The lid of a spray gun's paint cup must seal without rubber, since thinner would swell it, while the cup leans 34.5° and is knocked about. The nylon 6 cup has an 86.6 mm mouth that narrows by 10° a side over 4 mm, an 89 mm outside with a thread 0.95 mm high, 4 mm pitch and two turns ending 1.3 mm below the rim, and a moulding pad that begins 19 mm below the rim. Air must get in through a vent plug with a 4° a side spigot, about 10 mm across and 5.7 mm long, a 15 mm head that stops 1.2 mm clear of the lid and a central tube reaching 7 mm below the head, yet splashed paint must not get out; wet hands open it, 50,000 lids a year.

A cone wedged into a cone seals plastic on plastic. The lid's plug has the mouth's 10° slope and is 0.1 mm large, and the underside stops 1.5 mm above the rim, so the thread can draw it further as it wears. Nylon 6, like the cup, swells by the same amount in thinner.

In the middle a tapered well, 10 mm deep, takes the vent plug. Its 1.5 mm floor hole lies 3 mm off centre, out of line with the plug's tube, which ends 4.2 mm above the floor. Splashes collect round the tube.

The skirt ends 2.2 mm short of the cup's pad and carries 16 ribs for wet hands. The lid is injection moulded, with a 2.2 mm top. Its shallow thread needs only about 2% stretch, so it strips off the core without unscrewing.

The model, in CadQuery:

```python
"""Lid. Origin: its underside, which stays clear of the cup's rim. It is of the cup's nylon, so that both swell alike."""

import math
import cadquery as cq

RIM_Z = 158.5
RIM_D = 89
MOUTH_D, MOUTH_L, MOUTH_ANGLE, PLUG_TIGHT, LID_GAP = 86.6, 4, 10, 0.1, 1.5  # the lid's plug wedges into this cone; the gap lets it draw further
LID_D, LID_H, LID_WALL, LID_RIBS, LID_Z = 96.5, 20.5, 2.2, 16, RIM_Z + LID_GAP
LID_PITCH = 4
LID_TURNS = 1.97
LID_THREAD = 0.95
LID_PLAY = 0.25
THREAD_Z = RIM_Z - 10
CREST, FLANK = 0.6, 0.5  # the thread's crest width and flank slope
VENT_D = 10
VENT_HOLE = 1.5
VENT_TOP = 7
VENT_L = 10
VENT_ANGLE = 4
VENT_INLET = (3, 0, VENT_TOP - VENT_L)  # the hole in the drip well's floor, out of line with the plug's


def turned(*corners):
    """Revolves the half section with these (diameter, z) corners."""
    return cq.Workplane("XZ").polyline([(d / 2, z) for d, z in corners]).close().revolve(360, (0, 0, 0), (0, 1, 0))


def lid_thread(d, depth, z):
    """The coarse lid thread, standing out from the diameter d."""
    root = d / 2 - math.copysign(0.3, depth)
    way = cq.Wire.makeHelix(LID_PITCH, LID_PITCH * LID_TURNS, d / 2, cq.Vector(0, 0, z))
    foot = CREST / 2 + FLANK * (abs(depth) + 0.3)
    section = [(root, z - foot), (d / 2 + depth, z - CREST / 2), (d / 2 + depth, z + CREST / 2), (root, z + foot)]
    return cq.Workplane("XZ").polyline(section).close().sweep(way, isFrenet=True, transition="transformed")


def mouth_d(depth): return MOUTH_D - 2 * depth * math.tan(math.radians(MOUTH_ANGLE))


def well_d(depth): return VENT_D - 2 * depth * math.tan(math.radians(VENT_ANGLE))


bore, skirt, floor = RIM_D + 2 * (LID_THREAD + LID_PLAY), LID_WALL - LID_H, VENT_TOP - VENT_L
root, tip, low = mouth_d(-LID_GAP) + PLUG_TIGHT, mouth_d(MOUTH_L) + PLUG_TIGHT, -LID_GAP - MOUTH_L
lid = turned(
    (bore + 0.25, skirt), (LID_D + 0.5, skirt), (LID_D, LID_WALL - 1), (LID_D - 2, LID_WALL), (root - 7, LID_WALL), (VENT_D + 3.7, LID_WALL + 3),
    (VENT_D + 3.4, VENT_TOP), (VENT_D, VENT_TOP), (well_d(VENT_L), floor), (0, floor), (0, floor - 1.5), (well_d(VENT_L) + 3.2, floor - 1.5),
    (VENT_D + 3.2, 3), (root - 7, 0), (tip - 2.6, 0), (tip - 2.2, low - 1), (tip - 1, low - 1), (tip, low), (root, 0), (bore - 0.25, 0))
lid = lid.cut(cq.Workplane("XY", origin=VENT_INLET).circle(VENT_HOLE / 2).extrude(-2))

rib = (
    cq.Workplane("XY", origin=(LID_D / 2 - 0.1, 0, skirt))
    .ellipse(1.3, 6.3)
    .workplane(offset=LID_WALL - 1.5 - skirt)
    .ellipse(1, 5.7)
    .loft()
)
for i in range(LID_RIBS):
    lid = lid.union(rib.rotate((0, 0, 0), (0, 0, 1), i * 360 / LID_RIBS))

lid = lid.union(lid_thread(bore, -LID_THREAD, THREAD_Z - LID_Z - CREST - FLANK * (LID_THREAD - LID_PLAY)))  # drawn up against the cup's thread; it strips off the core

result = lid
```
